- The part closes the rear of a robot arm's joint and comes off for service of the drive inside.
- Datum: machined face of the casting, z = 0, outward positive, centred on the joint.
- Opening in the casting: 106 mm. The flat face round it reaches 132 mm.
- Threads: four M4, 9 mm deep, on a 119 mm circle at 45°.
- Drive and looped cables need 19 mm of clear height over the middle 80 mm.
- It carries no load beyond knocks and wiping.
- Alcohol and sporicide are sprayed and wiped on; none may get in.
- The arm works in falling clean air, so the outside should be smooth.
- 120 a year.

This is a light cover with a seal, a dome and deep screw seats. An injection mould is hard to pay off at 120 a year, so I print it in PA12 powder and paint it to close the surface.

The outside matches the 132 mm face and rises 24 mm with a 14 mm edge radius. The middle is dished by 2 mm. With a 3 mm wall there, the inside keeps the 19 mm that the cables need. A 105.4 mm spigot, 3 mm long, centres the cap in the opening.

The seal is a 2 mm O-ring in a groove 2.7 wide and 1.5 deep, squeezed by a quarter. It lies inside the screw circle, so the screw holes need no seals of their own.

The heads bear 8 mm above the face, which lets M4 x 16 screws use 8 mm of thread. That leaves pockets about 9 mm deep over the heads, and these must be wiped out.

The part in CadQuery (millimetres):

```python
"""Joint cap 25. Domed cap with a dished middle, and a spigot that enters the casting."""

import math
import cadquery as cq

CLEAR = {2: 2.4, 2.5: 2.9, 3: 3.4, 4: 4.5, 5: 5.5, 6: 6.6, 8: 9, 10: 11}
HEAD = {2: 3.8, 2.5: 4.5, 3: 5.5, 4: 7, 5: 8.5, 6: 10, 8: 13, 10: 16}  # ISO 4762
LEAD_IN = 0.5

flange_d = 112
rim_d = flange_d + 20

CAP_DEPTH, CAP_WALL, CAP_SCREW = 24, 3, 4
GROOVE = (2.7, 1.5)
GROOVE_IN = 22

d, inside = rim_d, rim_d - 26.6
ceiling = CAP_DEPTH - 2 - CAP_WALL

profile = [
    ((inside - 5) / 2, -3),
    (inside / 2 - LEAD_IN, -3),
    (inside / 2, -3 + LEAD_IN),
    (inside / 2, 0),
    (d / 2, 0),
    ((d - 5) / 2, CAP_DEPTH),
    ((d - 44) / 2, CAP_DEPTH),
    ((d - 52) / 2, CAP_DEPTH - 2),
    (0, CAP_DEPTH - 2),
    (0, ceiling),
    ((inside - 5) / 2, ceiling),
]

cap = cq.Workplane("XZ").polyline(profile).close().revolve(360, (0, 0, 0), (0, 1, 0))
cap = cap.faces(">Z").edges(cq.selectors.RadiusNthSelector(-1)).fillet(14)
cap = cap.edges(cq.selectors.NearestToPointSelector((0, 0, ceiling))).fillet(5)

groove = (
    cq.Workplane("XY")
    .circle((d - GROOVE_IN + GROOVE[0]) / 2)
    .circle((d - GROOVE_IN - GROOVE[0]) / 2)
    .extrude(GROOVE[1])
)
cap = cap.cut(groove)

result = (
    cap.copyWorkplane(cq.Workplane("XY", origin=(0, 0, CAP_DEPTH)))
    .polarArray((rim_d - 13) / 2, 45, 360, 4)
    .cboreHole(CLEAR[CAP_SCREW], math.ceil(HEAD[CAP_SCREW]) + 0.5, CAP_DEPTH - 8, CAP_DEPTH)
)
```
